- Covers the right-hand track of a tracked carrier, and gives a flat top beside the load bed.
- Datum: x outward from the vehicle's middle, y to the rear, z up from the ground.
- Inner edge: welded on a wall at x 383. The wall's top is at z 886 from y −924 to y −800, then falls evenly to z 846 at y 1150, the rear end. In front of y −924 it slopes down at 51°, to z 689 at y −1083.
- Rear end: a plate whose top is level outboard of x 690 and falls inboard of it.
- Front: the track's pads turn round y −850, z 535 at a radius of 251 mm. Its outer chain, from x 758 outward, turns at 224 mm. Both can move 23 mm forward.
- Outer edge at x 760. The top is at z 888.
- M8 screws at x 440, 505, 570, on y −590 and y 590.
- Side loads from a rail go into brackets below.
- Mud and rain; 50 a year.

Since brackets take the rail loads, this is a cover, and 2 mm DC01 sheet is enough. It folds easily and takes paint. One laser-cut blank with bends avoids long welds, which would warp thin sheet.

The falling wall needs a crease. It runs from the inner edge at y −800 to x 690 at the rear, and the corner inside it drops by 7.5°, so flat sheet meets both neighbours.

In front the sheet slopes down at 51° for 254 mm. That leaves about 27 mm to the pads, and 10 mm when the track is fully forward.

A 50 mm lip stiffens the long outer edge. Along the slope the lip tapers from 40 to 22 mm. At a constant 40 mm it would touch the outer chain in its forward position.

Six 9 mm holes take the screws. Free edges are broken by 0.4 mm for the hands.

CAD program (CadQuery, mm):

```python
"""Right deck."""

import math
import cadquery as cq

EDGE_BREAK = 0.4  # on the free edges of the plates, sheets and tubes that are too large to tumble
CLEAR = {3: 3.4, 4: 4.5, 5: 5.5, 6: 6.6, 8: 9, 10: 11, 12: 13.5, 14: 15.5, 16: 17.5}  # ISO 273 medium
SHEET, SHEET_R = 2, 3
BED_X = 383
DECK_Z, DECK_X, DECK_Y, DECK_LIP = 888, 760, (-925, 1150), 50
DECK_CREASE, DECK_FALL = ((BED_X, -800), (690, DECK_Y[1])), 7.5  # the rear inner corner falls toward the bed
FENDER_ANGLE, FENDER_L, FENDER_LIP = 51, 254, (40, 22)
DECK_BAR_SCREW_XS = (440, 505, 570)
POST_Y = 590


def polar(radius, angle, centre=(0, 0)):
    return centre[0] + radius * math.cos(math.radians(angle)), centre[1] + radius * math.sin(math.radians(angle))


def heading(a, b):
    return math.degrees(math.atan2(b[1] - a[1], b[0] - a[0]))


FORWARD = cq.Location((0, 0, 0), (90, 0, 0))


def flange(sheet, start, end, angle, points, thickness=SHEET, radius=SHEET_R):
    """Bends a flange from the left of the edge start-end, into the metal's side of the plane sheet. Its points run along the edge and out from the bend."""
    length, bend = math.dist(start, end), radius + thickness
    hinge = sheet * cq.Location((*start, 0), (0, 0, heading(start, end)))
    root = (
        cq.Workplane(cq.Plane(hinge * FORWARD))
        .moveTo(0, -thickness)
        .rect(length, thickness, centered=False)
        .revolve(angle, (0, -bend, 0), (-1, -bend, 0))
    )
    leaf = hinge * cq.Location((0, 0, -bend)) * cq.Location((0, 0, 0), (-angle, 0, 0)) * cq.Location((0, 0, bend))
    face = cq.Workplane(cq.Plane(leaf)).polyline([(0, 0), (length, 0), *points]).close().extrude(-thickness)
    return root.union(face), leaf


def sheet_edges(sheet, thickness=SHEET):
    """Its outline and windows, along both faces. The screw holes stay square."""
    def through(edge):
        return edge.geomType() == "LINE" and abs(edge.Length() / thickness - 1) < 0.02

    return [
        edge
        for face in sheet.faces().vals()
        if any(map(through, face.Edges()))
        for edge in face.Edges()
        if not through(edge) and not edge.IsClosed()
    ]


BEND = SHEET + SHEET_R
FENDER_SETBACK = BEND * math.tan(math.radians(FENDER_ANGLE / 2))
CREASE = cq.Location((*DECK_CREASE[0], DECK_Z), (0, 0, heading(*DECK_CREASE)))  # x along the crease, y toward the bed


def on_deck(x, y):
    """A place on a deck's upper face."""
    inward = max((CREASE.inverse * cq.Location((x, y, DECK_Z))).toTuple()[0][1], 0)
    fall = DECK_FALL if inward > 0 else 0
    place = cq.Location((x, y, DECK_Z - inward * math.tan(math.radians(DECK_FALL))), (0, 0, heading(*DECK_CREASE)))
    return cq.Plane(place * cq.Location((0, 0, 0), (-fall, 0, 0)))


def deck_bar_screws(*ys):
    return [on_deck(x, y) for y in ys for x in DECK_BAR_SCREW_XS]


def deck_blank():
    front, outer, lip = DECK_Y[0] + FENDER_SETBACK, DECK_X - BEND, DECK_LIP - BEND
    length, slope, width = DECK_Y[1] - front, FENDER_L - FENDER_SETBACK, outer - BED_X
    mitre, middle = math.tan(math.radians(FENDER_ANGLE / 2)), -SHEET / 2

    # the sheet, bent along the crease
    centre = (-(SHEET_R + SHEET / 2) * math.tan(math.radians(DECK_FALL / 2)), -BEND)
    tip = polar(DECK_X, -DECK_FALL, (0, middle))
    strip = (
        cq.Workplane("YZ", origin=(-length - 100, 0, 0))
        .moveTo(-DECK_X, -SHEET)
        .lineTo(-DECK_X, 0)
        .lineTo(centre[0], 0)
        .threePointArc(polar(BEND, 90 - DECK_FALL / 2, centre), polar(BEND, 90 - DECK_FALL, centre))
        .lineTo(*polar(SHEET / 2, 90 - DECK_FALL, tip))
        .lineTo(*polar(SHEET / 2, -90 - DECK_FALL, tip))
        .lineTo(*polar(SHEET_R, 90 - DECK_FALL, centre))
        .threePointArc(polar(SHEET_R, 90 - DECK_FALL / 2, centre), (centre[0], -SHEET))
        .close()
        .extrude(2 * (length + 100))
    )
    bounds = cq.Workplane("XY").box(width, length, 2 * DECK_Z, centered=False).translate((BED_X, front, 0))
    deck = cq.Workplane(obj=strip.val().moved(CREASE)).intersect(bounds)

    top = cq.Location((0, 0, DECK_Z))
    side_lip, _ = flange(top, (outer, DECK_Y[1]), (outer, front), 90, [(length - lip * mitre - 1, lip), (0, lip)])
    fender, fender_face = flange(top, (outer, front), (BED_X, front), FENDER_ANGLE, [(width, slope), (0, slope)])
    high, low = (depth - BEND for depth in FENDER_LIP)
    fender_lip, _ = flange(fender_face, (0, 0), (0, slope), 90, [(slope, low), (high * mitre + 1, high)])
    deck = deck.union(side_lip).union(fender).union(fender_lip)

    for place in deck_bar_screws(-POST_Y, POST_Y):
        deck = deck.cut(cq.Workplane(place).workplane(offset=-2 * SHEET).circle(CLEAR[8] / 2).extrude(4 * SHEET))
    return deck


def at_mitre(edge):
    return math.dist(edge.positionAt(0.5).toTuple(), (DECK_X, DECK_Y[0], DECK_Z)) < DECK_LIP


def deck_edges(deck):
    return [edge for edge in sheet_edges(deck) if not at_mitre(edge)]


def mitre_edges(deck):
    """Where its two lips meet, the grinder reaches only the outside."""
    return [edge for edge in sheet_edges(deck) if at_mitre(edge) and edge.positionAt(0.5).x > DECK_X - EDGE_BREAK]


blank = deck_blank()
deck = blank.newObject(deck_edges(blank)).chamfer(EDGE_BREAK)
for edge in mitre_edges(blank):
    along = cq.Plane(origin=edge.startPoint(), xDir=(1, 0, 0), normal=edge.tangentAt(0))
    deck = deck.cut(cq.Workplane(along).polygon(4, 2 * EDGE_BREAK).extrude(edge.Length()))

result = deck
```
